This upright rib is one of two that carry a drive wheel unit in a steered, welded frame, and it takes 2.45 kN of the wheel's load. Heights are from the floor, sideways distances from the steering axis. The wheel unit comes up from below. Its round spigot, 59.5 mm in radius about an axle at 62.5, has a flat top at 114.5 that bears on the rib. Four M8 screws hold it, at 67.5 either side at height 70.8 and 57.0 either side at 99.5. Its side face needs a true seat 3.9 mm from the rib's outer face. A ring rests on the frame at 90, from radius 246, bolted 256 out, and a gearbox block stands at 90 from 142 outward on one side. There a 40 mm square motor, centred at 182 and height 33.5, passes through with its leads, which reach in to 144. We build 300 a year, for indoors.

The rib is a beam with a large arch in its middle, so I make it deep: from 44 to 122 near the wheel, and up to 89 further out, 1 mm clear of the ring. Laser-cut S355 suits this flat outline.

The plate is 5 mm thick. After welding, 1.1 mm is milled off around the screws to give the true 3.9 mm seat, and the arch's crown is milled at 114.5. The arch is 0.3 mm larger in radius than the spigot, and flares at the bottom to guide it in.

A notch 70 mm wide and up to height 60 passes the motor and its leads, with corners of 6 mm radius. It leaves 29 mm of rib. With the ends held 256 mm out, the stress there is 1,225 N × 118 mm / 701 mm³ = 206 N/mm², against 355 at yield. Above the arch only 7.5 mm remains, so the bolted wheel unit has to stiffen that place.

CAD program (build123d, mm):

```python
"""Brake cross rib, drawn flat: x is the sideways distance from the steering axis, y the height from the floor, and z runs from the outer face toward the wheel."""

import math
from build123d import *

WHEEL_D = 125
AXLE_Z = WHEEL_D / 2
CLEAR = {3: 3.4, 4: 4.5, 5: 5.5, 6: 6.6, 8: 9}
RING_Z = 90
CROSS_T = 5
FRAME_R = 275
RIB_EDGE = RING_Z - 1
CROSS_X = 58
BAY_X, BAY_PLAY, BAY_Y, BAY_CUTTER = 54, 0.1, 76, 20  # half the wheel unit's width, and its play each side between the milled faces
RIB_LOW, RIB_TOP, KNEE = 44, 122, 190
CROSS_TIP_Z = 73
HOOD_Y = 112
NOTCH_Y, NOTCH_Z, NOTCH_R = (-208, -138), 60, 6  # the steering motor passes here
SUPPORT_R = 59.5
SUPPORT_FLAT = 52
EAR_SCREW_R = 68
EAR_ANGLES = (7, 33, 147, 173)
ARCH_PLAY = 0.3
ARCH_LEAD = 2
CROWN_Y = 32
CROWN_Z = AXLE_Z + SUPPORT_FLAT  # the wheel unit stops here, and bears here
DOWN = (Align.CENTER, Align.CENTER, Align.MAX)


def polar(r, angle):
    return r * math.cos(math.radians(angle)), r * math.sin(math.radians(angle))


def circle_of(r, angles):
    return [polar(r, a) for a in angles]


def at_height(z, points):
    return Locations(*[(x, y, z) for x, y in points])


def bore(d, depth):
    Cylinder(d / 2, depth, align=DOWN, mode=Mode.SUBTRACT)


CROSS_TIP = math.sqrt(FRAME_R**2 - CROSS_X**2)
EAR_SCREWS = circle_of(EAR_SCREW_R, EAR_ANGLES)


def cross_rib_outline(notched, stock=0):
    """stock stays in the arch's crown until the frame is welded."""
    arch = SUPPORT_R + ARCH_PLAY
    with BuildSketch() as rib:
        Polygon((0, RIB_LOW), (KNEE, RIB_LOW), (CROSS_TIP, CROSS_TIP_Z), (CROSS_TIP, RIB_EDGE), (HOOD_Y, RIB_EDGE), (HOOD_Y, RIB_TOP), (0, RIB_TOP), align=None)
        fillet(rib.vertices().group_by(Axis.Y)[-1].sort_by(Axis.X)[-1], 2)
        mirror(about=Plane.YZ)
        with BuildSketch(mode=Mode.SUBTRACT):  # the wheel unit comes up into this arch
            with Locations((0, AXLE_Z)):
                Circle(arch)
                Rectangle(2 * arch, 2 * (SUPPORT_FLAT - stock), mode=Mode.INTERSECT)
                Rectangle(2 * arch, AXLE_Z, align=(Align.CENTER, Align.MAX))
            with Locations((0, RIB_LOW)):
                Trapezoid(2 * (arch + ARCH_LEAD), 2 * ARCH_LEAD, 60, align=(Align.CENTER, Align.MIN))
        if notched:
            with Locations((NOTCH_Y[0], NOTCH_Z)):
                RectangleRounded(NOTCH_Y[1] - NOTCH_Y[0], NOTCH_Z, NOTCH_R, align=(Align.MIN, Align.MAX), mode=Mode.SUBTRACT)
    return rib.sketch


RIB_SCREWS = [(y, AXLE_Z + z) for y, z in EAR_SCREWS]
EAR_SEAT_T = CROSS_X - BAY_X - BAY_PLAY
BRAKE_RIB_CUTTER = EAR_SEAT_T + BAY_CUTTER / 2
notched = True
cutter = BRAKE_RIB_CUTTER

with BuildPart() as rib:
    extrude(cross_rib_outline(notched), CROSS_T, dir=(0, 0, 1))
    with at_height(CROSS_T, RIB_SCREWS):
        bore(CLEAR[8], CROSS_T)
    with BuildSketch(Plane.XZ.offset(-CROWN_Z)):
        with Locations((0, cutter)):
            SlotCenterToCenter(2 * BAY_Y, BAY_CUTTER)
        with Locations((0, CROSS_T / 2)):
            SlotOverall(2 * CROWN_Y, BAY_CUTTER)
    extrude(amount=CROWN_Z, mode=Mode.SUBTRACT)

result = rib.part
```
